- Carries the tool that presses a rubber bush into an axle eye. Four a year.
- Slides 100 mm in two greased bronze bushes of 50 mm bore. Datum: its front face, drawn back. The guide runs from 2 to 97 behind it.
- Forward travel ends on a ring, 52 bore and 90 outside, whose rear face is at 105. Four countersinks, 11.2 across on a 74 mm circle, break that face.
- Push: 29.6 kN from a nut with a flange 44 x 10 that needs 1 mm of float all round. A ring with four M6 screws on a 64 mm circle holds the nut.
- Front tool: spigot 25 x 15, drawn up by an M10 stud.
- A 10 mm pin, pointing outward 214 behind the face, stops rotation. A 6 mm pin in the face, 18.5 off axis on the same side, sets the bush's angle.

Guide, ring and stroke fix the length: with the flange 205 behind the front face, it meets the ring after exactly 100 mm. The flange is 80 x 18 and lands on the ring at about 12 MPa.

42CrMo4 is turned, then the shaft is induction-hardened and ground to 49.96, which leaves 0.04 in the bushes. An undercut 3 wide at the flange gives the wheel somewhere to run out.

The rear recess is 46 across and 10.1 deep, so the nut floats 1 mm to each side but hardly at all endwise. Its push goes straight into the solid shaft. At the front, the ring of metal around the 25 mm socket carries 29.6 kN at about 26 MPa.

Both pin holes are reamed 0.01 under size, so the pins stay put. The key pin's hole is 13 deep from the flange's rim. The M10 thread lies behind the socket, on the axis.

CAD program (CadQuery, mm):

```python
"""Ram. Its front face lies on z = 0 and z runs to the rear; GUIDE_U, RAM_U and KEY_U count from a point 135 in front of that face."""

import cadquery as cq

GUIDE_U = (137, 232)
DOWEL_GRIP = 0.01
RAM_STROKE, RAM_U, RAM_BORE, RAM_PLAY, RAM_FLANGE_D, RAM_FLANGE_T = 100, 135, 50, 0.04, 80, 18
STOP_RING_T = 8
RAM_L = GUIDE_U[1] + STOP_RING_T + RAM_STROKE - RAM_U
RELIEF = (3, 1.2, 1)
SPIGOT_D = 25
SPIGOT_L = 15
NUT_FLANGE = (44, 10)
FLOAT = 1
RING_PCD = 64
KEY_D = 10
KEY_R = 27.5
KEY_U = RAM_U + RAM_L + RAM_FLANGE_T / 2
INDEX_D = 6
INDEX_R = 18.5
INDEX_IN = 10
PITCH = {4: 0.7, 5: 0.8, 6: 1, 8: 1.25, 10: 1.5, 12: 1.75, 20: 2.5}

RAM_D = RAM_BORE - RAM_PLAY
RAM_END = RAM_L + RAM_FLANGE_T
RELIEF_R = RAM_D / 2 - RELIEF[1]
RECESS_R = NUT_FLANGE[0] / 2 + FLOAT
RECESS_Z = RAM_END - NUT_FLANGE[1] - 0.1

# The half section of the ram, turned about z
ram = (
    cq.Workplane("XZ")
    .moveTo(0, SPIGOT_L + 1)
    .lineTo(SPIGOT_D / 2, SPIGOT_L + 1)
    .lineTo(SPIGOT_D / 2, 1)
    .lineTo(SPIGOT_D / 2 + 1, 0)
    .lineTo(RAM_D / 2 - 1.5, 0)
    .lineTo(RAM_D / 2, 1.5)
    .lineTo(RAM_D / 2, RAM_L - RELIEF[0])
    # the round-cornered floor of the relief at the shoulder
    .lineTo(RELIEF_R + RELIEF[2], RAM_L - RELIEF[0])
    .tangentArcPoint((-RELIEF[2], RELIEF[2]))
    .lineTo(RELIEF_R, RAM_L - RELIEF[2])
    .tangentArcPoint((RELIEF[2], RELIEF[2]))
    .lineTo(RAM_FLANGE_D / 2, RAM_L)
    .lineTo(RAM_FLANGE_D / 2, RAM_END - 1)
    .lineTo(RAM_FLANGE_D / 2 - 1, RAM_END)
    .lineTo(RECESS_R, RAM_END)
    .lineTo(RECESS_R, RECESS_Z)
    .lineTo(0, RECESS_Z)
    .close()
    .revolve(360, (0, 0, 0), (0, 1, 0))
)

# Tapped hole in the floor of the socket, with its core drilled deeper
socket_floor = cq.Workplane("XY", origin=(0, 0, SPIGOT_L + 1))
ram = ram.cut(socket_floor.circle(10 / 2).extrude(20))
ram = ram.cut(socket_floor.circle((10 - PITCH[10]) / 2).extrude(20 + 3 * PITCH[10]))

# Tapped holes through the flange
ram = ram.cut(
    cq.Workplane("XY", origin=(0, 0, RAM_END))
    .polarArray(RING_PCD / 2, 45, 360, 4)
    .circle(6 / 2)
    .extrude(-RAM_FLANGE_T)
)

# Reamed hole for the key, in the rim of the flange
ram = ram.cut(
    cq.Workplane("YZ", origin=(RAM_FLANGE_D / 2, 0, KEY_U - RAM_U))
    .circle((KEY_D - DOWEL_GRIP) / 2)
    .extrude(-(RAM_FLANGE_D / 2 - KEY_R + 0.5))
)

# Reamed hole for the index pin, in the front face
ram = ram.cut(
    cq.Workplane("XY")
    .center(INDEX_R, 0)
    .circle((INDEX_D - DOWEL_GRIP) / 2)
    .extrude(INDEX_IN + 1)
)

result = ram
```
